- The rubber body of an endless track for a robot of about 165 kg on two tracks.
- Datum: the drive sprocket's axis; ahead and up, in mm. Running radii: sprocket 80 at the datum; road wheels 65, the rearmost at (173, -90) and the foremost at (829, -90); idler 50 at (983, 30).
- Inside runs a bought cord belt, 100 wide and 1.6 thick, with 66 riveted steel teeth at 37.2 pitch. It takes the pull. The rivet heads stand 2 above the cords' middle. Two rows of 10 mm holes lie 28 either side of the centre line. Along each row runs a rib, 1.5 wide, from the cords to the running face; the ribs centre the cords in the mould.
- The wheels run on both sides of the teeth.
- Drive pull: 570 N steady, 910 N peak.
- Streets, gravel and mud; ramps up to 35°.
- 60 a year.

The cords carry the pull, so the rubber has to grip, cushion and protect. Natural rubber suits the wear and flexing. It is pressed and cured round the cord belt in a two-part mould, whose sockets hold the steel teeth at their pitch.

The belt part is 5 mm thick, with the cords at mid-depth: (5 - 1.6) / 2 = 1.7 mm of rubber covers each side, except where the two ribs reach the running face. Rubber flows through the 10 mm holes and keys both layers together.

There is one tread pad for each tooth, 10 mm high, and it covers the rivet head. At the ground a pad is about 28 mm long, so almost 9 mm stays open to the next for mud and for bending round the wheels. The pads taper outward, which helps mud to fall out. They are stepped shorter toward the belt's edges, which lets the mould's halves draw off sideways and opens wider gaps there.

CAD program (CadQuery, mm):

```python
"""Track. x is ahead, y up and z across from the belt's centre line. The origin is on the ground, 473 ahead of the sprocket's axis and 170 below it."""

import cadquery as cq
from math import asin, atan2, cos, degrees, dist, hypot, radians, sin

TRACK_W = 100
BELT_T = 5
PAD_H = 10
TOOTH_H = 16
TRACK_PITCHES = 66
CORDS_T = 1.6
TOOTH = dict(root=20, across=27, taper=20, rivet=12, keys=28)
WHEEL_D = 130
WHEEL_Z, WHEEL_Y = PAD_H + BELT_T + WHEEL_D / 2, [356 - 164 * k for k in range(5)]
TOP_RUN = 250
IDLER_D = 100
SPROCKET_D = 160
IDLER, SPROCKET = (510, TOP_RUN - IDLER_D / 2), (-473, TOP_RUN - SPROCKET_D / 2)


def polar(r, angle, about=(0, 0)):
    return about[0] + r * cos(radians(angle)), about[1] + r * sin(radians(angle))


def facing(origin, normal, x_dir):
    return cq.Location(cq.Plane(cq.Vector(*origin, 0), cq.Vector(*x_dir, 0), cq.Vector(*normal, 0)))


def on(places, part):
    """A copy of the part at each place."""
    return cq.Workplane("XY").newObject([part.val().moved(place) for place in places])


TRACK_WHEELS = [(SPROCKET, SPROCKET_D / 2), ((WHEEL_Y[-1], WHEEL_Z), WHEEL_D / 2), ((WHEEL_Y[0], WHEEL_Z), WHEEL_D / 2), (IDLER, IDLER_D / 2)]


def track_wraps(lift):
    """For each wheel that turns the belt: centre, radius, and the angles at which the belt comes on and runs off."""
    pairs = zip(TRACK_WHEELS, TRACK_WHEELS[1:] + TRACK_WHEELS[:1])
    off = [degrees(atan2(b[1] - a[1], b[0] - a[0]) + asin((ra - rb) / hypot(b[0] - a[0], b[1] - a[1]))) - 90 for (a, ra), (b, rb) in pairs]
    return [(c, r + lift, off[k - 1], off[k - 1] + (off[k] - off[k - 1]) % 360) for k, (c, r) in enumerate(TRACK_WHEELS)]


def track_loop(lift, half_width):
    """All that lies within the belt's path, lifted off the wheels."""
    wraps = track_wraps(lift)
    c, r, a0, _ = wraps[0]
    loop = cq.Workplane("XY").moveTo(*polar(r, a0, c))
    for (c, r, a0, a1), (c2, r2, _, _) in zip(wraps, wraps[1:] + wraps[:1]):
        loop = loop.threePointArc(polar(r, (a0 + a1) / 2, c), polar(r, a1, c)).lineTo(*polar(r2, a1, c2))
    return loop.close().extrude(half_width, both=True)


def track_band(inner, outer, half_width):
    return track_loop(outer, half_width).cut(track_loop(inner, half_width))


def track_stations():
    """Evenly spaced places on the belt's cords, z outward, from the top of the sprocket."""
    wraps = track_wraps(BELT_T / 2)
    arcs = [radians(a1 - a0) * r for _, r, a0, a1 in wraps]
    runs = [dist(polar(r2, a1, c2), polar(r, a1, c)) for (c, r, _, a1), (c2, r2, _, _) in zip(wraps, wraps[1:] + wraps[:1])]
    pitch, along, places = (sum(arcs) + sum(runs)) / TRACK_PITCHES, 0, []
    for (c, r, a0, _), arc, run in zip(wraps, arcs, runs):
        while along < arc + run - 0.01:
            angle = a0 + degrees(min(along, arc) / r)
            places.append(facing(polar(r, angle, c), polar(1, angle), polar(1, angle + 90)) * cq.Location(cq.Vector(max(along - arc, 0), 0, 0)))
            along += pitch
        along -= arc + run
    return places


def guide_tooth():
    """Riveted through the cords, whose middle is z = 0; the tread pad covers its head, and its flanks run down into the running face."""
    rivet = cq.Workplane("XY").circle(TOOTH["rivet"] / 2).extrude(2)
    return (
        cq.Workplane("XY")
        .workplane(invert=True)
        .rect(TOOTH["root"], TOOTH["across"])
        .extrude(BELT_T / 2 + TOOTH_H, taper=TOOTH["taper"])
        .union(rivet)
    )


def make_track_cords():
    stations = track_stations()
    keys = (
        cq.Workplane("XY", origin=(0, 0, -BELT_T / 2))
        .pushPoints([(0, -TOOTH["keys"]), (0, TOOTH["keys"])])
        .circle(10 / 2)
        .extrude(BELT_T)
    )
    band = track_band((BELT_T - CORDS_T) / 2, (BELT_T + CORDS_T) / 2, TRACK_W / 2)
    band = band.cut(on(stations, keys))  # the rubber keys through
    rib = track_band(0, BELT_T / 2, 0.75)
    for s in (-1, 1):  # two ribs, flush with the running face, centre the cords in the mould
        band = band.union(rib.translate((0, 0, s * TOOTH["keys"])))
    return band.union(on(stations, guide_tooth()))


def cleat_outline(half):
    edge = [(half - 3, 1 - TRACK_W / 2), (half - 2.5, -22), (half, -16), (half, 16), (half - 2.5, 22), (half - 3, TRACK_W / 2 - 1)]
    return edge + [(-x, -y) for x, y in edge]


def track_body():
    # tread pad, stepped toward its ends
    cleat = (
        cq.Workplane("XY")
        .polyline(cleat_outline(16))
        .close()
        .workplane(offset=BELT_T / 2 + PAD_H + 1)
        .polyline(cleat_outline(14))
        .close()
        .loft(ruled=True)
    )
    return (
        track_band(0, BELT_T, TRACK_W / 2)
        .union(on(track_stations(), cleat))
        .intersect(track_loop(BELT_T + PAD_H, TRACK_W))
    )


body, cords = track_body(), make_track_cords()
result = body.cut(cords)
```
